Between its two wheels, the rubber belt of a crawler's track needs something to slide on, above and below the track's brass body.

- Body face: 52 mm wide between side plates, 258 mm long. M3 threads, 6.5 mm deep, on the centreline at 28 and 213 mm from the front end.
- The tips of the belt's inner teeth pass 3.0 mm above that face. They are 51 mm wide and 15.9 mm apart.
- The wheels come no nearer than 10 mm to either end of the face.
- Load: up to 667 N from the ground, spread along the belt.
- Speed: 9 m/min, in water with grit.
- Replaced when worn, with hand tools.
- Four to a crawler, 160 a year.

HDPE slides on wet rubber without grease and doesn't corrode, so the strip is milled from HDPE sheet.

It is 2.9 mm thick. That leaves 0.1 mm under the teeth, so the belt runs free until weight or slack brings it down. The width of 51.6 mm fills the space between the side plates with 0.2 mm a side, and the length of 254 mm covers the face but for 2 mm at each end. About 16 teeth share the load, some 42 N each.

Where weight or slack brings the belt down, its teeth run on to the strip's end, whichever way the crawler drives. A square end would meet them with a sharp edge, so both upper end edges have a 1.5 mm chamfer, cut with the countersinks' 90° cutter.

Two countersunk M3 screws hold it. Flush heads would touch the belt as soon as the strip wears, so they lie 0.5 mm below its face. The countersinks take 2.2 mm of the thickness and leave 0.7 mm under the heads. The strip must be changed before it has worn by 0.5 mm. That is its weak spot, and calls for an early change.

Strip, holes and chamfers are cut from one side in one clamping.

CAD program (build123d, mm):

```python
"""Wear strip. It lies on the body's face at z = 0; y runs rearward, from 108 mm behind the face's front end."""

from build123d import *

X, Y, Z = Vector(1, 0, 0), Vector(0, 1, 0), Vector(0, 0, 1)
CLEAR = {2: 2.4, 2.5: 2.9, 3: 3.4, 4: 4.5, 5: 5.5, 6: 6.6, 8: 8.4}
SUNK_HEAD = 2.24  # ISO 10642, in diameters
BODY_HALF = 26
STRIP_T, STRIP_Y, STRIP_SCREWS = 2.9, (-106, 148), (-80, 105)
STRIP_WEAR, STRIP_LEAD = 0.5, 1.5  # depth to wear above the screw heads; chamfer of the upper end edges


def at(point, way=Z, across=None):
    """A place whose z points along way."""
    return Location(Plane(tuple(point), x_dir=across, z_dir=way))


def outline(points):
    """A sketch through the points; a third number rounds that corner, or chamfers it if negative."""
    with BuildSketch() as sketch:
        Polygon(*[p[:2] for p in points], align=None)
        for p in points:
            if len(p) > 2:
                corner = sketch.vertices().sort_by_distance((*p[:2], 0))[0]
                fillet(corner, p[2]) if p[2] > 0 else chamfer(corner, -p[2])
    face = sketch.sketch.face()
    return face if face.normal_at().Z > 0 else -face


def rounded(u, v, r=0):
    """A rectangle from u[0] to u[1] and v[0] to v[1]."""
    return outline([(a, b, r) if r else (a, b) for a, b in ((u[0], v[0]), (u[1], v[0]), (u[1], v[1]), (u[0], v[1]))])


def slab(face, axis, span, mode=Mode.ADD):
    """Extrudes an outline from span[0] to span[1] along x (drawn as y, z), y (drawn as x, z) or z."""
    plane = Plane.YZ.offset(span[0]) if axis is X else Plane.XZ.offset(-span[0]) if axis is Y else Plane.XY.offset(span[0])
    return extrude(plane * face, span[1] - span[0], dir=axis, mode=mode)


def sink(points, way, profile):
    """Holes of a profile of (diameter, depth), at points of a face that looks along way."""
    tool = Solid.revolve(Plane.XZ * Face(Wire.make_polygon([(0, -profile[0][1]), *[(d / 2, -z) for d, z in profile], (0, -profile[-1][1])])), 360, Axis.Z)
    add([tool.moved(at(p, way)) for p in points], mode=Mode.SUBTRACT)


def countersink(points, way, m, depth, sunk=0):
    """sunk: how far the head lies below the face."""
    head = SUNK_HEAD * m + 2 * sunk
    sink(points, way, [(head, 0), (CLEAR[m], (head - CLEAR[m]) / 2), (CLEAR[m], depth)])


with BuildPart() as p:
    slab(rounded((0.2 - BODY_HALF, BODY_HALF - 0.2), STRIP_Y, 1), Z, (0, STRIP_T))
    for s, end in zip((1, -1), STRIP_Y):  # the chamfers lead the belt's teeth on
        slab(outline([(end - s, STRIP_T - STRIP_LEAD - 1), (end + s * (STRIP_LEAD + 1), STRIP_T + 1), (end - s, STRIP_T + 1)]), X, (-BODY_HALF, BODY_HALF), Mode.SUBTRACT)
    countersink([(0, y, STRIP_T) for y in STRIP_SCREWS], Z, 3, STRIP_T, STRIP_WEAR)

result = p.part
```
